Six guitar strings need an anchor at the tail of a thin brass body. Datum: the corner where the top's plane meets the tail's face.
- The body's edge there is rounded at R4, and a wooden block backs it.
- A strap button's 4 mm wood screw enters the tail's face 37 mm below the top.
- Strings end in brass balls 4 mm across and 3 mm long; the thickest string is 1.37 mm. They are spread over 55 mm.
- They run to a saddle 173 mm from the tail, 21 mm above the top, and should bend about 7 degrees over it.
- A domed cover starts 43 mm from the tail and stands 4 mm above the top at 95 mm. Nothing may touch it.
- Pull: 750 N constantly, 850 N at worst.
- Strings are changed without tools.

If the pull went through the screw, the thin tail would suffer. So the part hooks over the body's edge, and the screw only keeps its 50 mm wide leg in place.

It is 2 mm brass C260, half-hard because the fold is the most stressed place. A laser blank is folded and embossed in one stroke, then pierced. The arm rises 6 degrees, close to the strings' own line. At its narrowest it is about 27 mm wide: 850 / (27 x 2) = 16 MPa in plain tension. A raised rib stiffens it against bending.

The ball passes a 5.8 mm hole at any angle, as its diagonal is 5 mm, and then locks behind a 2 mm slot. The slots end in a ridge raised 2 mm, which hides half of each ball and leaves nearly 4 mm over the cover before the strings are tensioned. The sag at pitch is to be tested.

CAD program (FreeCAD, mm):

```python
"""Tailpiece.

Origin at the corner of top and tail; y runs along the arm, z out of it. The arm is drawn level:
on the guitar the part is turned 6 degrees about x, which lifts the head and sets the leg flat on the tail.
"""

import FreeCAD as App
import Part
from FreeCAD import Vector
from math import cos, radians, sin, sqrt, tan

TAIL_T, TAIL_SLOPE, TAIL_BEND, TAIL_LEG = 2, 6, 3, 50  # the slope follows the strings' pull
TAIL_W, TAIL_STEM = 50, [(22, 15), (14.5, 28), (13.7, 45), (15.8, 64.5), (20.5, 76.5)]
TAIL_ARC_Y, TAIL_HEAD_W, TAIL_HEAD_R = 5, 66, (80, 112)  # the head lies between two arcs about one centre
TAIL_RIDGES = [(77, 0), (87, 2), (95, 2), (100, 0), (102, 0), (105.5, 1.4), (109, 0)]  # radius, height
TAIL_RIB = [(4, 3, -0.5), (7, 7.5, 1.3), (14, 10, 2.2), (30, 9.3, 2.2), (46, 8.8, 2.2), (62, 10.5, 2.2), (76, 15.5, 2.1), (86, 21, 1.7), (94, 23, 1)]  # y, half width, height
KEYHOLE_R, KEYHOLE_D, KEYHOLE_SLOT, KEYHOLE_L = 85, 5.8, 2, 6.5
BUTTON_Z = -37
BUTTON_CLEAR = 4.5
SADDLE_SPREAD = 55

X, Y, Z = Vector(1, 0, 0), Vector(0, 1, 0), Vector(0, 0, 1)


def spread(width):
    return [width * (k / 5 - 0.5) for k in range(6)]


KEYHOLES = [(x, TAIL_ARC_Y + sqrt(KEYHOLE_R**2 - x * x)) for x in spread(SADDLE_SPREAD)]


def line(a, b):
    return Part.LineSegment(a, b).toShape()


def arc_through(a, b, c):
    return Part.Arc(a, b, c).toShape()


def nearest_edge(shape, point):
    return min(shape.Edges, key=lambda edge: edge.CenterOfMass.distanceToPoint(point))


def centred_box(length, width, height):
    return Part.makeBox(length, width, height, Vector(-length / 2, -width / 2, -height / 2))


def ridge_profile(radius=4):
    """Section of the ridges in the YZ plane, with rounded crests."""
    section = [*TAIL_RIDGES, (TAIL_RIDGES[-1][0], -1), (TAIL_RIDGES[0][0], -1), TAIL_RIDGES[0]]
    points = [Vector(0, r, height) for r, height in section]
    edges, start = [], points[0]
    for before, corner, after in zip(points, points[1:], points[2:]):
        if corner.z < 1:
            edges.append(line(start, corner))
            start = corner
            continue
        back, ahead = (before - corner).normalize(), (after - corner).normalize()
        half = back.getAngle(ahead) / 2
        first = corner + back * (radius / tan(half))
        middle = corner + (back + ahead).normalize() * (radius / sin(half) - radius)
        last = corner + ahead * (radius / tan(half))
        edges += [line(start, first), arc_through(first, middle, last)]
        start = last
    edges.append(line(start, points[-1]))
    return Part.Face(Part.Wire(edges))


def tail_form(lift, length=150, width=110, leg=70):
    """All that lies under the tailpiece's inner (lift 0) or outer face."""
    lean = tan(radians(TAIL_SLOPE))
    fold = lift * (lean - 1 / cos(radians(TAIL_SLOPE)))
    side = [(fold, lift), (fold - (leg + lift) * lean, -leg), (length, -leg), (length, lift), (fold, lift)]
    form = Part.Face(Part.makePolygon([Vector(-width / 2, y, z) for y, z in side])).extrude(X * width)
    form = form.makeFillet(TAIL_BEND + lift, [nearest_edge(form, Vector(0, fold, lift))])

    centre = Vector(0, TAIL_ARC_Y, lift)
    ridges = ridge_profile().translated(centre).rotated(centre, Z, -30).revolve(centre, Z, 60)

    ribs = []
    for y, half, height in TAIL_RIB:
        left, right = Vector(-half - 2, y, lift - 1), Vector(half + 2, y, lift - 1)
        ribs.append(Part.Wire([arc_through(left, Vector(0, y, lift + height), right), line(right, left)]))
    rib = Part.makeLoft(ribs, True, False, False, 8)
    return form.fuse(ridges).fuse(rib)


def tail_outline():
    (inner, outer), x = TAIL_HEAD_R, TAIL_HEAD_W / 2
    arc = lambda r, x: Vector(x, TAIL_ARC_Y + sqrt(r * r - x * x), 0)
    foot, hip = Vector(TAIL_W / 2, -20, 0), Vector(TAIL_W / 2, 2, 0)
    stem = Part.BSplineCurve()
    stem.interpolate(
        Points=[hip, *[Vector(*p, 0) for p in TAIL_STEM], arc(inner, x - 6)],
        InitialTangent=Vector(0, 1, 0),
        FinalTangent=Vector(1, -0.35, 0),
    )
    right = [
        line(foot, hip),
        stem.toShape(),
        line(arc(inner, x - 6), arc(inner, x)),
        line(arc(inner, x), arc(outer, x)),
    ]
    left = [edge.mirror(Vector(), X) for edge in reversed(right)]
    head = arc_through(arc(outer, x), arc(outer, 0), arc(outer, -x))
    base = line(Vector(-TAIL_W / 2, -20, 0), foot)
    face = Part.Face(Part.Wire([base, *right, head, *left]))
    plan = face.translated(Z * (-2 * TAIL_LEG)).extrude(Z * (4 * TAIL_LEG))
    for r, corner in ((outer, 11), (inner, 3.5)):
        plan = plan.makeFillet(corner, [nearest_edge(plan, arc(r, side)) for side in (x, -x)])
    return plan


def keyholes():
    r, s = KEYHOLE_D / 2, KEYHOLE_SLOT / 2
    # the flanks touch the round hole and a slot-wide circle on its rim
    rise = 1 - s / r
    run = sqrt(1 - rise**2)
    neck = (r - s * run) / rise
    at = lambda x, y: Vector(x, y, -10)
    wire = Part.Wire([
        line(at(-s, neck), at(-r * run, r * rise)),
        arc_through(at(-r * run, r * rise), at(0, -r), at(r * run, r * rise)),
        line(at(r * run, r * rise), at(s, neck)),
        line(at(s, neck), at(s, KEYHOLE_L - s)),
        arc_through(at(s, KEYHOLE_L - s), at(0, KEYHOLE_L), at(-s, KEYHOLE_L - s)),
        line(at(-s, KEYHOLE_L - s), at(-s, neck)),
    ])
    keyhole = Part.Face(wire).extrude(Z * 20)
    return [keyhole.translated(Vector(x, y, 0)) for x, y in KEYHOLES]


outer, inner, outline, holes = tail_form(TAIL_T), tail_form(0, 160, 120, 80), tail_outline(), keyholes()
tailpiece = outer.cut(inner).common(outline)
for hole in holes:
    tailpiece = tailpiece.cut(hole)

# the leg on the tail
leg = centred_box(TAIL_W + 0.4, 4 * TAIL_HEAD_R[1], 2 * TAIL_LEG)
leg = leg.makeFillet(15, [edge for edge in leg.Edges if edge.BoundBox.YLength > 1])
leg = leg.fuse(centred_box(2 * TAIL_HEAD_W, 4 * TAIL_HEAD_R[1], 20))
button = Part.makeCylinder(BUTTON_CLEAR / 2, 10, Vector(0, 5, BUTTON_Z), -Y).rotated(Vector(), X, -TAIL_SLOPE)
tailpiece = tailpiece.common(leg).cut(button)

result = tailpiece.removeSplitter()
Part.show(result)
```
